Nitrogen reaches each bay of a dry cabinet through a flat channel pressed into a 1.21 mm stainless cover. The channel is only 3 mm deep inside, and its outer face is a flat 24 mm wide. We need a port there for the supply tube's elbow.

The cover has a 14.2 mm hole on the flat's centreline. The elbow has a G1/8 thread 6 mm long, and its O-ring seals under a hexagon of 17 mm across flats. Nothing may stand into the channel.

The gas flows on through open jets, so there is hardly any pressure; the port has to take the tightening of the elbow and the tug of a 9.5 mm tube. It touches clean, dry nitrogen and joins the cover for good. Ten to a cabinet, 600 a year.

The cover is far too thin for a G1/8 thread, so the port is a turned boss of 304, welded to the stainless cover.

A spigot 14 mm in diameter centres it in the 14.2 mm hole. The spigot is 1.21 mm long, exactly the sheet's thickness, so it ends flush and leaves the 3 mm channel free.

The body is 20 mm in diameter. That covers the elbow's hexagon, 19.6 mm over its corners, so the O-ring has a full face to seal on. It also leaves 2 mm of flat on each side for the weld bead.

At 10 mm long, the body gives 11.2 mm of thread with the spigot. The elbow's 6 mm thread seats fully and can't reach the channel. The wall outside the thread is 5 mm, stiff enough for tightening and for the heat of welding.

The thread runs right through, so chips fall out and the bore is easy to degrease.

The part in build123d (millimetres):

```python
"""Inlet boss. Welded on the plenum cover; G1/8 for the elbow."""

from build123d import *

T = 1.21
BOSS_D, BOSS_L, SPIGOT_D = 20, 10, 14
G8 = 9.73


def turned(*profile):
    """A closed line of (radius, z) points, revolved about z."""
    with BuildPart() as piece:
        with BuildSketch(Plane.XZ):
            with BuildLine():
                Polyline(*profile, close=True)
            make_face()
        revolve(axis=Axis.Z)
    return piece.part


r, spigot, thread = BOSS_D / 2, SPIGOT_D / 2, G8 / 2

result = turned((thread, -T), (spigot, -T), (spigot, 0), (r, 0), (r, BOSS_L), (thread, BOSS_L))
```
